The rear end of a toy gauntlet's forearm needs a raised armour piece on the side away from the thumb. It dresses the flank and covers the shell's raw rear edge.

Datum: the wrist axis on the middle plane. The flank is nearly upright here, 54 to 56 out, and ends 253 back. Its rear corners slant: from 253 back and 45 up to 245 back and 55 up, and from 253 back and 3 up to 244 back and 7 down. It offers a 3 mm hole at 244 back and 31 up. At 238 back and 16 up it has a 5 mm recess, whose floor lies 53.8 out with a 2.6 mm hole through it; that hole can be reached only from inside the forearm, before it is closed.

One assembly screw, with a 5.7 mm head, sits in the flank at 234 back and 41 up. It is driven from outside after the armour is on. Below, a round cover of 42 mm radius is centred 213 back and 54 down.

The piece takes knocks whenever the toy is laid on its side. Yearly need: 100,000.

Since the armour goes on before the forearm is closed, it can be fixed from behind and show no screw of its own. A 4.8 mm boss stands in the shell's recess and takes a 2.3 mm tapping screw from inside. A 2.8 mm peg in the other hole stops it from turning.

It is moulded in ABS as a hollow, faceted cap that rises to 62 out. The roof is 2.4 mm thick, or 1.3 in the sunk panel, so it can take a knock without the sink marks of a solid block. The peg and its wider stem are two crossed ribs, 0.8 mm thick at the roof, since a solid stem of 4.4 mm would sink the 1.3 mm panel. The ribs run on to the peg's tip, because a round peg on a ribbed stem would lock the mould's core in. The screw boss has 1.6 mm walls, which would sink the panel too, so the panel begins at 20 up, above the boss. The boss stands behind the full 2.4 mm; its walls are two thirds of that, and may still leave a faint mark. The foot is cut to the flank's own shape and sits down on it, except at the rear.

At the rear the wall runs on past the shell's end, to 256 back, and turns in to 52.6 out. That lip hides the raw edge between 3 and 45 up, and on the slants above and below. A cut for the flank that ended in one straight line at 253.3 back would take the lip away on both slants, and leave a gap at the lower one, where the foot hangs 1 mm past the shell. So the cut follows the shell's end round both. The foot's upper rear corner lies 247.2 back; 2.8 mm further forward it would be flush with the slant, with no room for a lip. The lip clears the upper slant by 0.5 mm and the lower one by 1 mm.

A 6.4 mm hole goes straight through at 234 back and 41 up, so the 5.7 mm screw head and its driver pass. It stays visible, which I accept on the side away from the thumb.

The part in CadQuery (millimetres):

```python
"""Far armour. A hole lets the driver through to the assembly screw.

x runs back from the wrist axis, which lies at z = 100. The part is drawn at -y, and mirrored at the end to +y, away from the thumb.
"""

from math import hypot
import cadquery as cq

WALL = 1.6
DRAFT = 1
PLAY = 0.2  # on the diameter, between the peg and its hole
SMALL = (2.3, 7)
SMALL_PILOT = 1.8
SMALL_BOSS = 4.8
PEG = 3
PEG_RIB = 0.8  # thickness at the roof of the crossed ribs that form a peg and its stem
ARM_OUT, CREASE = 54, (56, 107)  # side wall; out and z of the crease above it
SHOULDER = ((28, 33, 139), (240, 54, 155))  # x, out, z at both ends of the top edge
HOUSING_SCREWS = [(110, 138.2, 39.5), (234, 141, 53.4)]  # x, z, out of the seat; the second is the assembly screw under the armour
ARMOUR_PEGS = [(244, 131)]
ARMOUR_SCREW = (238, 116)
ARMOUR_SEAT = 53.8
ARMOUR_IN = 52.6
ARMOUR_OUT = 62
TRIM_GAP = 0.05  # between the trim and the flank


def outward(x, z, out):
    """A workplane on the side that faces away from the forearm."""
    return cq.Workplane("XZ", origin=(x, -out, z))


def inward(x, z, out):
    """A workplane on the side that faces the forearm; its local x runs along z."""
    return cq.Workplane("ZX", origin=(x, -out, z))


def ruled(*sections):
    """The solid with straight flanks through sections, each a list of corners in space."""
    wires = [cq.Wire.makePolygon([cq.Vector(*p) for p in s], close=True) for s in sections]
    return cq.Workplane(obj=cq.Solid.makeLoft(wires, True))


def shoulder(x):
    """Out and z of the forearm's top edge."""
    (x0, out0, z0), (x1, out1, z1) = SHOULDER
    s = (x - x0) / (x1 - x0)
    return out0 + s * (out1 - out0), z0 + s * (z1 - z0)


def flank_out(x, z):
    (out, top), (wide, low) = shoulder(x), CREASE
    return wide + (out - wide) * (z - low) / (top - low)


def flank(proud):
    """All within the forearm's twisted flank, which leans in at the wrist and stands upright at the elbow."""
    sections = []
    for x in (5, 265):
        (out, top), (wide, low) = shoulder(x), CREASE
        z, slant = low + 1.25 * (top - low), hypot(1, (wide - out) / (top - low))
        edge = [(-2, z), (flank_out(x, z) + proud * slant, z), (wide + proud * slant, low), (ARM_OUT + proud, low - 8), (ARM_OUT + proud, -5), (-2, -5)]
        sections.append([(x, -out, z) for out, z in edge])
    return ruled(*sections)


def peg(x, z, root):
    """A peg that locates a piece on the forearm's flank, on a wider stem. Crossed ribs run through both, so that the core can leave."""
    face = flank_out(x, z)
    stem = inward(x, z, root).circle(4.4 / 2).extrude(root - face - 0.3, taper=DRAFT)
    tip = inward(x, z, face + 1).circle((PEG - PLAY) / 2).extrude(3, taper=DRAFT)
    depth = root - face + 3
    ribs = (
        inward(x, z, root).rect(6, PEG_RIB).extrude(depth, taper=DRAFT)
        .union(inward(x, z, root).rect(PEG_RIB, 6).extrude(depth, taper=DRAFT))
    )
    return stem.union(tip).intersect(ribs)


def at(points, out, shrink=0):
    return [(x + shrink * (238 - x), -out, z + shrink * (123 - z)) for x, z in points]


foot = [(217.5, 90.5), (244.5, 89), (256, 102), (256, 144.6), (247.2, 156.2), (221.6, 155.4)]
face = [(231.5, 104.5), (243, 103.5), (253.5, 104.5), (253.5, 142.6), (242, 151), (231.5, 151.5)]
inside = [(220.4, 92.8), (243.6, 91.2), (254.2, 102.7), (254.2, 143.9), (246.4, 154.3), (224, 153.6)]
roof = [(232.4, 105.6), (242.6, 104.6), (251.8, 105.6), (251.8, 141.8), (241.4, 149.4), (232.4, 150)]

armour = ruled(at(foot, ARMOUR_IN), at(foot, 56.6, 0.004), at(face, ARMOUR_OUT))
armour = armour.cut(ruled(at(inside, ARMOUR_IN - 0.1), at(inside, 55.2, 0.004), at(roof, ARMOUR_OUT - 2.4)))

# The cut ends just past the shell's rear end and its slants, so that the lip runs round them.
start = ARMOUR_IN - 0.1
shell_end = (
    outward(0, 0, start)
    .polyline([(200, 82.6), (235.3, 82.6), (253.3, 102.6), (253.3, 145.4), (238.3, 165), (200, 165)])
    .close()
    .extrude(60 - start, taper=DRAFT)
    .union(
        outward(0, 0, start)
        .polyline([(205, 80), (244.3, 80), (244.3, 120), (205, 120)])
        .close()
        .extrude(60 - start, taper=DRAFT)
    )
)
armour = armour.cut(flank(TRIM_GAP).intersect(shell_end))

# begins above the screw's boss
armour = armour.cut(inward(242.5, 131.2, ARMOUR_OUT).rect(22.4, 15).extrude(1.1, taper=35))

root = ARMOUR_OUT - 1.6
for x, z in ARMOUR_PEGS:
    armour = armour.union(peg(x, z, root))

boss = outward(*ARMOUR_SCREW, ARMOUR_SEAT).circle(SMALL_BOSS / 2).extrude(root - ARMOUR_SEAT, taper=-DRAFT)
pilot = outward(*ARMOUR_SCREW, ARMOUR_SEAT).circle(SMALL_PILOT / 2).extrude(SMALL[1] - WALL + 0.6)
armour = armour.union(boss).cut(pilot)

armour = armour.cut(outward(*HOUSING_SCREWS[1][:2], ARMOUR_IN).circle(6.4 / 2).extrude(ARMOUR_OUT - ARMOUR_IN))

result = armour.mirror("XZ")
```
